We need the top plate of a spraying drone's centre frame, 300 a year. It closes a frame 48 mm high, whose lower plate is already set. Four arms leave on the diagonals. Measured from the centre, each arm's tube is clamped at 112 and 174 mm, with M3 bolts 24.5 mm to either side of its axis, and a 4 mm locating screw on the axis at 112. At full thrust each rotor lifts with 155 N at 665 mm.

On top stand four M3 rubber mounts at (±50, ±50) for the flight controller's deck, and a radio receiver of 50 x 26 mm, stuck down with its middle 76 mm ahead of the centre. Leads rise from a power board below to the controller, around the middle. The canopy leaves 186 mm along each arm. Every gram counts, and the air under the canopy is damp.

The plate ties four clamped arms together, so it is a cross with an arm over each tube, laser cut from 7075 sheet of 1.52 mm and anodised. No bends or pockets are needed.

If the two plates take an arm's moment as a couple, 155 N x 522 mm over 49.5 mm is 1.6 kN in each. The arm is 62 mm wide. A 44 x 34 mm opening between the two clamps saves weight and leaves 28 mm of width, so 38 MPa. That is low, and the opening stays clear of the clamps' seats.

The arms reach 182 mm, inside the canopy. An eight-sided window, 112 mm across its flats, lets the leads up. The band round it is 36 mm wide at the sides, enough for the receiver. Bolt holes are 3.4 mm. The locating screws get 4.3 mm, because the clamps and not this plate place them. Inner corners have radii of 20 mm, where the arms run into the ring.

The part in FreeCAD (millimetres):

```python
"""Upper plate."""

import FreeCAD as App
import Part
from FreeCAD import Vector
from math import cos, radians, sin, sqrt, tan

SHEET = 1.52
CLEAR = {3: 3.4, 4: 4.5, 5: 5.5}               # clearance holes, ISO 273
FITTED_D = 4
ARM_ANGLES = (45, 135, 225, 315)
CLAMP_R, CLAMP_BOLT = (112, 174), 24.5         # the power board slides out between the inner clamps
UPPER_REACH, UPPER_ARM, UPPER_WAIST, UPPER_WINDOW = 182, 31, 92, 56
DAMPER_XY = 50


def outline(corners):
    """A closed face through corners (x, y, radius)."""
    points = [Vector(x, y, 0) for x, y, _ in corners]
    arcs = []
    for i, (x, y, radius) in enumerate(corners):
        p = points[i]
        u = (points[i - 1] - p).normalize()
        v = (points[(i + 1) % len(points)] - p).normalize()
        half = u.getAngle(v) / 2
        length = radius / tan(half)
        middle = p + (u + v).normalize() * (radius / sin(half) - radius)
        arcs.append((p + u * length, middle, p + v * length))
    edges = []
    for i, arc in enumerate(arcs):
        edges.append(Part.LineSegment(arcs[i - 1][2], arc[0]).toShape())
        edges.append(Part.Arc(*arc).toShape())
    return Part.Face(Part.Wire(edges))


def polar(r, *angles):
    return [(r * cos(radians(a)), r * sin(radians(a))) for a in angles]


def on_diagonals(*spots):
    """Spots (along an arm, across it), for all four arms."""
    return [(r * cos(radians(a)) - t * sin(radians(a)), r * sin(radians(a)) + t * cos(radians(a))) for a in ARM_ANGLES for r, t in spots]


CLAMP_BOLTS = on_diagonals(*[(r, side * CLAMP_BOLT) for r in CLAMP_R for side in (-1, 1)])
ROOT_PINS = on_diagonals((CLAMP_R[0], 0))  # through the stubs' inner ends, where they are not bent
DAMPERS = [(x * DAMPER_XY, y * DAMPER_XY) for x in (1, -1) for y in (1, -1)]


def make_upper_plate():
    up = Vector(0, 0, SHEET)
    waist = UPPER_WAIST * sqrt(2) - UPPER_ARM
    corners = on_diagonals((waist, -UPPER_ARM), (UPPER_REACH, -UPPER_ARM), (UPPER_REACH, UPPER_ARM), (waist, UPPER_ARM))
    plate = outline([(*c, r) for c, r in zip(corners, (20, 4, 4, 20) * 4)]).extrude(up)

    window = outline([(*c, 10) for c in polar(UPPER_WINDOW / cos(radians(22.5)), *(22.5 + 45 * k for k in range(8)))])
    cuts = [window.extrude(up)]
    middle = sum(CLAMP_R) / 2
    corners = on_diagonals((middle - 22, -17), (middle + 22, -17), (middle + 22, 17), (middle - 22, 17))
    for i in range(0, len(corners), 4):
        cuts.append(outline([(*c, 8) for c in corners[i:i + 4]]).extrude(up))
    for x, y in CLAMP_BOLTS + DAMPERS:
        cuts.append(Part.makeCylinder(CLEAR[3] / 2, SHEET, Vector(x, y, 0)))
    for x, y in ROOT_PINS:
        cuts.append(Part.makeCylinder((FITTED_D + 0.3) / 2, SHEET, Vector(x, y, 0)))
    return plate.cut(cuts)


result = make_upper_plate()
Part.show(result)
```
